Between the rigid segments on the back of a finger, gaps open when it bends. This part closes one gap toward the skin and pulls it shut again; 1,400 a year.

It runs from the middle of one segment to the middle of the next, 7.5 mm apart. Origin: halfway between, at the segments' lower datum, z away from the skin. They tilt against each other by 18° about y at z = -10. Each has a belly 13 mm wide with its underside at z = -1, and on both sides a wing from z = 2 to 3, out to y = ±9.8, with a barb on its outer 0.8 mm that rises to z = 3.4. A 1.2 mm opening goes through each wing at x = ±2.55, y = ±8.4. Another length of the same strip meets it at each end and must join to it. Skin lies below, at about z = -2.5. It must be soft, harmless to skin, and stretch at every grip.

At the height of the origin the gap grows by 10 × 0.314 = 3.1 mm, which is over 40 % of the pad's length, thousands of times. Silicone does that and is kind to skin. At 1,400 a year one small press mould pays, and the single shape fits every such gap.

The section is constant along x. In the middle, a trough 13.2 mm wide takes the bellies with 0.1 mm play, over a floor only 1.3 mm thick in the middle and about 0.7 mm at the trough's sides, so that it stretches easily. At each side a bead wraps over the wing and ends in a lip at y = 8.1. The lips flex, which lets the pad strip off the mould's upper half and snap over the wings.

Four 1.1 mm studs stand in the wings' openings and stop the ends from creeping inward. The pad is 7.8 mm long: 0.15 mm extra at each end goes into the bonded seam. Its underside is nearly flat, with edges drawn up away from the skin.

The part in CadQuery (millimetres):

```python
"""Wide pad."""

import cadquery as cq

STRIP = 2
WIDE_L = 7.5
BELLY_Y = 6.5
BELLY_LOW = -1
WING_T = 1
WING_Z = 2
WING_HOLE = 1.2
WING_SPAN = 2.8
BARB = 0.8
STUD_X = 1.2
BEAD = 0.9
PAD_PLAY = 0.1
PAD_HOLLOW = -2.4
PAD_HEM = -1
PAD_LAP = 0.15

# half widths at the waist, and between the lips of the silicone
WAIST = 7
LIP = 8.1


def ribbon():
    """The strip's section: an underside that lies on the back of the hand or finger, a trough for the bellies, and on each side a bead that reaches over the wing."""
    tip, top, drop = WAIST + WING_SPAN, WING_Z + WING_T + BARB / 2, PAD_HEM - PAD_HOLLOW
    belly, floor = BELLY_Y + PAD_PLAY, BELLY_LOW - PAD_PLAY
    hem = (tip - 0.3, PAD_HEM)
    under = [hem, *[(hem[0] * share, PAD_HOLLOW + drop * share ** 2.5) for share in (0.75, 0.4)]]
    outline = (
        cq.Sketch()
        .spline([*under, (0, PAD_HOLLOW), *[(-u, v) for u, v in under[::-1]]])
        .segment((-belly, floor), (belly, floor))
    )
    for s in (1, -1):
        flank = [hem, (tip + BEAD - 0.3, PAD_HEM + 1), (tip + BEAD, max(0.5, PAD_HEM + 2)), (tip + BEAD, top - 0.4), (tip - 0.2, top + BEAD), (LIP, top + BEAD)]
        outline = outline.spline([(s * y, z) for y, z in flank])
        inner = [(LIP, top + BEAD), (LIP, top), (tip, top), (tip, STRIP), (belly, STRIP), (belly, floor)]
        for (y0, z0), (y1, z1) in zip(inner, inner[1:]):
            outline = outline.segment((s * y0, z0), (s * y1, z1))
    return outline.assemble()


def studs(length):
    """They stand in the wings' openings."""
    return (
        cq.Workplane("XY", origin=(0, 0, STRIP - 0.5))
        .rarray(length - 2 * STUD_X, 2 * WAIST + WING_SPAN, 2, 2)
        .circle((WING_HOLE - 0.1) / 2)
        .extrude(WING_T + 0.5)
    )


def hinge_pad(length):
    """The length of the strip that bends and stretches under one gap, from the middle of a segment to the middle of the next."""
    return (
        cq.Workplane("YZ", origin=(-length / 2 - PAD_LAP, 0, 0))
        .placeSketch(ribbon())
        .extrude(length + 2 * PAD_LAP)
        .union(studs(length))
    )


result = hinge_pad(WIDE_L)
```
